A servo motor's holding brake grips a friction disc. This hub passes the disc's torque to the shaft and lets the disc slide as it wears. The datum is the hub's front face, against a shaft shoulder.
- Shaft: 24.97 mm, with a round-ended key 8 wide and 18 long, centred 10 mm behind the datum, its top 15.5 mm from the axis. A circlip sits 20 mm behind the datum.
- Disc: moulded phenolic, its bore formed to match the hub. It bears over 3.5 mm of its thickness, between 3.0 and 6.6 mm from the datum, and stands up to 30 MPa.
- The disc is pushed on from the rear, inside the assembled brake.
- From 7 mm behind the datum the hub lies inside a 56 mm bore that does not turn.
- Torque: 22 N m, either way.
- Make 8,000 a year.

Phenolic is the weak partner, so the torque is spread over twelve splines, as far out as the 56 mm bore allows: 53 mm over the tips, 48 mm at the roots. After the 0.7 mm fillets about 1.2 mm of straight flank bears on the disc: 22 N m / 25.2 mm / (12 × 3.5 × 1.2 mm²) = 17 MPa, within the disc's 30.

The splines are 10 mm long, which covers the disc with room to slide. Their rear ends taper over 1.2 mm on tips, flanks and roots, so the disc finds its way on. Behind them a plain 38 mm boss brings the length to 20 mm, so that the hub covers the whole key and fills the space up to the circlip.

At 8,000 a year, sintering forms splines, bore and keyway in one pressing. All of them run along the press's stroke, and the step down to the boss needs only a second lower punch: the boss points down in the die, where the 20 mm length gets twice the depth of powder that the 10 mm splines get. The keyway clears the key's top by 0.3 mm and leaves 2.7 mm of boss outside its corners.

The model, in FreeCAD:

```python
"""Brake hub."""

import math

import FreeCAD as App
import Part
from FreeCAD import Vector

LEAD_IN = 0.5
KEY_W = 8
SPLINES = 12
SPLINE_ROOT_D = 48
SPLINE_TIP_D = 53
SPLINE_W = 6
SPLINE_LEAD = 1.2
SPLINE_LAND = 0.2
HUB_L = 20
SPLINE_L = 10
HUB_BOSS_D = 38
HUB_BORE = 25
HUB_KEYWAY = 3.3


def spline_outline(z, play=0):
    tip = SPLINE_TIP_D / 2 + play
    root = SPLINE_ROOT_D / 2 + play
    w = SPLINE_W / 2 + play
    r = 0.7
    pitch = 360 / SPLINES

    # one flank of a spline along +x, from the root circle out to the tip
    centre = Vector(math.sqrt((root + r) ** 2 - (w + r) ** 2), w + r, z)
    a = math.atan2(centre.y, centre.x)
    to_mid = (a + math.pi - math.pi / 2) / 2 + math.pi / 2
    # the root fillet runs from the direction of the axis (a + 180) to -y (270)
    to_mid = (a + math.pi + 1.5 * math.pi) / 2
    flank = [
        Vector(root * math.cos(a), root * math.sin(a), z),
        centre + Vector(r * math.cos(to_mid), r * math.sin(to_mid), 0),
        Vector(centre.x, w, z),
        Vector(tip - r, w, z),
        Vector(tip - r + r * math.sqrt(0.5), w - r + r * math.sqrt(0.5), z),
        Vector(tip, w - r, z),
    ]
    low = [Vector(p.x, -p.y, z) for p in flank]

    # root arc to the next spline
    half = math.radians(pitch / 2)
    end = math.radians(pitch) - a
    root_mid = Vector(root * math.cos(half), root * math.sin(half), z)
    root_end = Vector(root * math.cos(end), root * math.sin(end), z)

    tooth = [
        Part.Arc(low[0], low[1], low[2]).toShape(),
        Part.LineSegment(low[2], low[3]).toShape(),
        Part.Arc(low[3], low[4], low[5]).toShape(),
        Part.LineSegment(low[5], flank[5]).toShape(),
        Part.Arc(flank[5], flank[4], flank[3]).toShape(),
        Part.LineSegment(flank[3], flank[2]).toShape(),
        Part.Arc(flank[2], flank[1], flank[0]).toShape(),
        Part.Arc(flank[0], root_mid, root_end).toShape(),
    ]
    return Part.Wire([
        e.rotated(Vector(0, 0, 0), Vector(0, 0, 1), (i + 0.5) * pitch)
        for i in range(SPLINES)
        for e in tooth
    ])


splines = Part.Face(spline_outline(0)).extrude(Vector(0, 0, SPLINE_L - SPLINE_LEAD))
lead = Part.makeLoft([spline_outline(SPLINE_L - SPLINE_LEAD, -SPLINE_LAND), spline_outline(SPLINE_L, -SPLINE_LEAD)], True, True)  # lead-in on tips, flanks and roots
boss = Part.makeCylinder(HUB_BOSS_D / 2, HUB_L)
hub = splines.fuse(lead).fuse(boss).removeSplitter()

hub = hub.cut(Part.makeCone(HUB_BORE / 2 + 0.8, HUB_BORE / 2, LEAD_IN))
bore = Part.makeCylinder(HUB_BORE / 2, HUB_L)
keyway = Part.makeBox(HUB_BORE / 2 + HUB_KEYWAY, KEY_W + 0.04, HUB_L, Vector(0, -(KEY_W + 0.04) / 2, 0))
hub = hub.cut(bore.fuse(keyway)).removeSplitter()

result = hub
Part.show(result)
```
